Cover the front electronics bay of a rover, two a year. Students lift the cover off with the harness still connected below.

Datum: the base plate's top, at the middle of its front edge. The plate is 130 mm long and 220 mm wide here.

- M3 screws come up through the plate 6 mm back, 104 mm each side, and 124 mm back, 62 mm each side.
- Leads inside reach 85 mm up.
- Wheel leads leave each side 45 mm back, in a 12 mm wide bundle. The camera's leads enter at the front, 6 mm left.
- An instrument lead enters at the front top edge, 8 mm right.
- Left wall: a 60 mm fan, 50 mm hole square, centred 96 mm back and 41 mm up.
- Left wall, along the plate: openings for plugs, 12 mm wide and 5 mm high at 18 mm back, 36 mm wide and 4 mm high at 98 mm back.
- Roof: two 3 mm holes, 6 mm back, 97 mm each side.
- Front wall: an M12 toggle switch 70 mm left, 46 mm up; it can clamp up to 6 mm of wall.
- Behind: a middle bay 91 mm wide inside, open to this one for cables.

Loads are hands only. The hall is dry.

Two a year rules out a mould, and folded sheet would need many cut-outs and corner joints. I print a five-sided box in PETG, 130 x 220 x 99 mm with 2.5 mm walls. It prints on its roof, so the large flat face needs no support; only the round holes do.

Each wheel or camera lead passes through an arch open at the bottom edge: 32 mm wide and 33 mm high, one in each side and one in the front. The shell then lifts straight off over them. A 22 mm notch in the roof's front edge takes the instrument's lead, and runs on down through the front wall to the bottom edge, where it joins the front arch. With the wall closed below the notch, this lead would be threaded through the shell and have to be unplugged at the instrument before each lift. The slot parts the front wall in two; the roof, a side wall and a corner post hold each half.

Four 9 mm posts run from roof to floor, merged with the walls, and take melted-in M3 inserts at their feet. Printed upside down, they grow from the roof.

The front wall is 5 mm thick round the switch, where fingers push. The doorway behind is 91 mm wide with 20 mm corners, to match the middle bay.

CAD program (OpenSCAD, mm):

```openscad
// Front shell, roof up.
//
// It is drawn with the front toward -x and the left toward -y; the brief's datum is at (-172, 0, 204).
// The last step turns it a quarter about z: in the result the datum is at (0, -172, 204), the front toward -y and the left toward +x.

$fn = 96;

M4 = 4.5;
DECK_Z = 202;
DECK_T = 2;
TOP_Z = 303;
WALL = 2.5;
FLOOR_Z = DECK_Z + DECK_T;
FRONT_X = -172;
WAIST_X0 = -42;
FRONT_Y = 110;
WAIST_Y = 48;
FRONT_DOOR_TOP = 293;
DOOR_R = 20;
POSTS = [for (p = [[FRONT_X + 6, FRONT_Y - 6], [WAIST_X0 - 6, 62]], s = [-1, 1]) [p[0], s * p[1]]];
ARCH_X = -127;
ARCH_W = 32;
ARCH_TOP = 237;
SIDE_FAN = 60;
SIDE_FAN_PITCH = 50;
SIDE_FAN_X = -76;
SIDE_FAN_Z = 245;
SWITCH_Y = -70;
SWITCH_Z = 250;
SWITCH_HOLE = 12.2;
SWITCH_WALL = 5;
ROOF_NOTCH_Y = 8;
ROOF_HOLES_Y = 97;
HEAD_ARCH_Y = -6;
eps = 0.01;

// The box between two values of x, y and z, to add or subtract.
module span(xs, ys, zs) {
    translate([xs[0], ys[0], zs[0]])
        cube([xs[1] - xs[0], ys[1] - ys[0], zs[1] - zs[0]]);
}

module rounded_rect(w, h, r) {
    offset(r = r) square([w - 2 * r, h - 2 * r], center = true);
}

module slot(length, width) {
    hull()
        for (s = [-1, 1])
            translate([s * (length - width) / 2, 0]) circle(d = width);
}

module arch() {
    rotate(90) slot(2 * (ARCH_TOP - FLOOR_Z), ARCH_W);
}

// A profile in y and z, extruded from x0 to x1.
module along_x(x0, x1) {
    translate([x0, 0, 0]) rotate([90, 0, 90]) linear_extrude(x1 - x0) children();
}

// A profile in x and z, extruded from y0 to y1.
module along_y(y0, y1) {
    translate([0, y1, 0]) rotate([90, 0, 0]) linear_extrude(y1 - y0) children();
}

// A box open underneath, with a doorway to the middle bay in its wall at open_x.
module shell(x0, x1, half, side, open_x, door_top) {
    difference() {
        translate([(x0 + x1) / 2, 0, FLOOR_Z]) hull() {
            linear_extrude(TOP_Z - FLOOR_Z - 1) rounded_rect(x1 - x0, 2 * half, 2);
            linear_extrude(TOP_Z - FLOOR_Z) rounded_rect(x1 - x0 - 2, 2 * half - 2, 1);
        }
        span([x0 + WALL, x1 - WALL], [side - half, half - side], [FLOOR_Z - eps, TOP_Z - WALL]);
        along_x(open_x - WALL - eps, open_x + WALL)
            translate([0, FLOOR_Z])
                rounded_rect(2 * (WAIST_Y - WALL), 2 * (door_top - FLOOR_Z), DOOR_R);
    }
}

module front() {
    difference() {
        union() {
            shell(FRONT_X, WAIST_X0, FRONT_Y, WALL, WAIST_X0, FRONT_DOOR_TOP);
            span([FRONT_X + WALL - eps, FRONT_X + SWITCH_WALL],
                 [WALL - FRONT_Y - eps, SWITCH_Y + 40],
                 [SWITCH_Z - 30, TOP_Z - WALL + eps]);
            for (p = POSTS)
                translate([p[0], p[1], FLOOR_Z]) cylinder(r = 4.5, h = TOP_Z - WALL - FLOOR_Z + eps);
        }
        for (p = POSTS)
            translate([p[0], p[1], FLOOR_Z - eps]) cylinder(r = 2, h = 8 + eps);

        // an arch on each side for the wheel leads
        along_y(-FRONT_Y - eps, FRONT_Y + eps)
            translate([ARCH_X, FLOOR_Z]) arch();

        along_y(-FRONT_Y - eps, -FRONT_Y + WALL + eps) {
            translate([SIDE_FAN_X, SIDE_FAN_Z]) {
                circle(SIDE_FAN / 2 - 1.5);
                for (x = [-1, 1], y = [-1, 1])
                    translate([x, y] * SIDE_FAN_PITCH / 2) circle(d = M4);
            }
            // slits for plugs
            translate([-154, FLOOR_Z]) square([12, 10], center = true);
            translate([SIDE_FAN_X + 2, FLOOR_Z]) square([36, 8], center = true);
        }

        // an arch in the front wall, so that the shell lifts off over the camera's leads
        along_x(FRONT_X - eps, FRONT_X + WALL + eps)
            translate([HEAD_ARCH_Y, FLOOR_Z]) arch();

        // notch for an instrument's lead, cut down through the front wall so that the shell lifts off over it
        translate([FRONT_X, ROOF_NOTCH_Y, FLOOR_Z - eps])
            linear_extrude(TOP_Z - FLOOR_Z + 2 * eps) slot(48, 22);

        for (s = [-1, 1])
            translate([FRONT_X + 6, s * ROOF_HOLES_Y, TOP_Z - WALL - eps])
                cylinder(r = 1.5, h = WALL + 2 * eps);

        along_x(FRONT_X - eps, FRONT_X + SWITCH_WALL + eps)
            translate([SWITCH_Y, SWITCH_Z]) circle(d = SWITCH_HOLE);
    }
}

// The shell turned a quarter, its long side along x; the roof is still up, and is turned down to print.
rotate([0, 0, 90]) front();
```
